A cable sleeve runs outside a robot arm and needs a hold beside the elbow. This part links the elbow housing to a pillar that carries the sleeve's clamp. Datum is the elbow joint: X forward, Y left, Z up.

- Housing: two M4 threads at X 48, Z 45 and X 62, Z 56, with spacers ending at Y 57.
- Pillar: hexagon, 8 mm across flats, 65 mm long, tapped M5, at X 131, Z 63.5. It points left, and its outer end belongs between Y 122 and 128.
- From X 70.5 on, the forearm turns about the line Y 0, Z 30 and sweeps a radius of 62 mm. From X 76 to 82 the heads of its cover screws sweep 62.7 mm.
- The upper arm's cheek stands at Y 73.
- Pull of the sleeve: 20 N in any direction at the pillar's outer end.
- Indoors; 1,500 a year.

The free slot between the forearm's sweep and the cheek is narrow and flat, so the stay is a flat plate: 4 mm DC01, laser cut and blackened. It lies from Y 57 to 61, and the pillar then ends at Y 126.

The pillar's screw comes from the inner side, where a cap head would foul the forearm. It is countersunk. An M5 countersink is 2.85 mm deep, which 4 mm sheet takes with metal to spare.

Past the housing the plate narrows to a strip. At the pillar it is 14 mm wide, with its lower edge at Z 56.5. Its inner corner is then √(57² + 26.5²) = 62.9 mm from the forearm's axis. That clears the sweep by less than 1 mm, so it must be checked at assembly. At the heads of the cover screws such a corner would leave less than 0.2 mm, which the play in the stay's own screw holes can take up. So the strip is only 12 mm wide there: its lower edge lies at Z 58.5 from X 74 to 82, and then slopes down to the pillar's end. The corner at the heads is √(57² + 28.5²) = 63.7 mm from the axis and clears them by 1 mm. A 6 mm hollow joins the strip to the screw end and leaves 2.7 mm of metal beside the second M4 hole.

At its worst slant, a pull of 20 N has a lever of √(57² + 67²) = 88 mm at the strip's root and gives 1.76 N m. On the 12 mm there, a section of 12 × 4² / 6 = 32 mm³, that is 55 MPa, which leaves room for the weaker section at the countersunk hole.

The model, in build123d:

```python
"""Elbow stay. Its outer face, at the datum's Y 61, lies on z = 0; x is the datum's X, y is its Z, and z points inward."""

import math
from build123d import *

def up(z, x=0, y=0):
    return Plane((x, y, z), x_dir=(1, 0, 0), z_dir=(0, 0, 1))


def polar(r, angle, x=0, y=0):
    return x + r * math.cos(math.radians(angle)), y + r * math.sin(math.radians(angle))


def outline(circles, plane=Plane.XY):
    """The band round circles (x, y, r), anticlockwise; a negative radius is a hollow."""
    normals = [math.degrees(math.atan2(b[1] - a[1], b[0] - a[0]) - math.acos((a[2] - b[2]) / math.dist(a[:2], b[:2])))
               for a, b in zip(circles, circles[1:] + circles[:1])]
    edges = []
    for k, (x, y, r) in enumerate(circles):
        start, end, after = normals[k - 1], normals[k], circles[(k + 1) % len(circles)]
        turn = (end - start) % 360 - 360 * (r < 0)
        edges += [Edge.make_three_point_arc(*(polar(r, start + turn * f, x, y) for f in (0, 0.5, 1))),
                  Edge.make_line(polar(r, end, x, y), polar(after[2], end, *after[:2]))]
    return Wire(edges).moved(plane.location)


CLEARANCE = {2.5: 2.9, 3: 3.4, 4: 4.5, 5: 5.5, 6: 6.6, 8: 9}
SUNK_HEAD = 2.24  # ISO 10642: head over thread
ELBOW_STAY_T = 4
ELBOW_STAY_SCREWS = [(48, 45), (62, 56)]
PILLAR_AT = (131, 63.5)
# Between the two hollows the lower edge clears the heads of the forearm's cover screws
ELBOW_STAY = [(*ELBOW_STAY_SCREWS[0], 7), (74, PILLAR_AT[1] - 11, -6), (82, PILLAR_AT[1] - 11, -6), (*PILLAR_AT, 7), (ELBOW_STAY_SCREWS[0][0], PILLAR_AT[1], 7)]

with BuildPart() as stay:
    extrude(Face(outline(ELBOW_STAY)), ELBOW_STAY_T)
    with Locations(*ELBOW_STAY_SCREWS):
        Hole(CLEARANCE[4] / 2)
    with Locations(up(ELBOW_STAY_T, *PILLAR_AT)):
        CounterSinkHole(CLEARANCE[5] / 2, 5 * SUNK_HEAD / 2, counter_sink_angle=90)

result = stay.part
```
